A tabletop laboratory machine of 3.9 kg stands on four of these, so we need 16,000 a year. They must keep it from creeping over a smooth bench when it shakes or when someone presses its lid.

Above each foot is a flat plastic floor, 2.5 mm thick, with a 4.3 mm hole; a washer and an M4 lock nut can go on from above. Round the hole a ring, 31.4 mm inside, hangs 2 mm down from the floor. The floor should stand 9 to 11 mm above the bench, because the machine's belly hangs 5 mm below it. Each foot carries 9.5 N at rest. Expect spilt water and ethanol.

Weight alone gives little grip at 9.5 N a foot, so the foot is a suction cup. Natural rubber is soft and springy enough for its thin lip, and 16,000 a year pay for a compression mould.

The cup is 25 mm across at its lip and closed at the top, so no air leaks in past the bolt. An outer ring ends 1.2 mm higher. The machine's weight flattens the cup until this ring lands, and the ring then carries the load at a steady height. Four notches, 2 mm wide, vent the space between ring and cup.

The body is 31 mm across, which fits the 31.4 mm ring with little play, and 10.5 mm high. It is moulded round the head of an M4 bolt, with 2.6 mm of rubber below the head, so the bolt can neither turn nor touch the bench.

The part in OpenSCAD (millimetres):

```openscad
// Foot.

$fn = 96;

FLOOR_Z = 10.5;
FOOT_D = 31;
FOOT_SET = 1.2;  // the machine's weight flattens the suction cups until the outer rings land
FOOT_BOLT_Z = 9;

module rod(d, length, edge) {
    r = d / 2;
    rotate_extrude()
        polygon([
            [0, 0], [r - edge, 0], [r, edge],
            [r, length - edge], [r - edge, length], [0, length]
        ]);
}

module hexagon(flats, height) {
    cylinder(d = flats / cos(30), h = height, $fn = 6);
}

module foot_bolt() {
    hexagon(7, 2.8);
    translate([0, 0, -12]) rod(4, 13, 0.45);
}

// a closed suction cup, moulded over the head of its bolt
module foot() {
    r = FOOT_D / 2;
    difference() {
        rotate_extrude()
            polygon([
                [0, FLOOR_Z], [r, FLOOR_Z], [r, FOOT_SET], [r - 1.5, FOOT_SET],
                [r - 2, 6.5], [7.5, 6.5], [7.5, 4.5], [12.5, 0.6],
                [12.5, 0], [11.7, 0], [5, 3.2], [0, 3.6]
            ]);
        for (a = [45 : 90 : 315])
            rotate([0, 0, a])
                translate([r, 0, 0])
                    cube([4.5, 2, 2 * FOOT_SET + 3], center = true);
        translate([0, 0, FOOT_BOLT_Z])
            rotate([180, 0, 0])
                foot_bolt();
    }
}

foot();
```
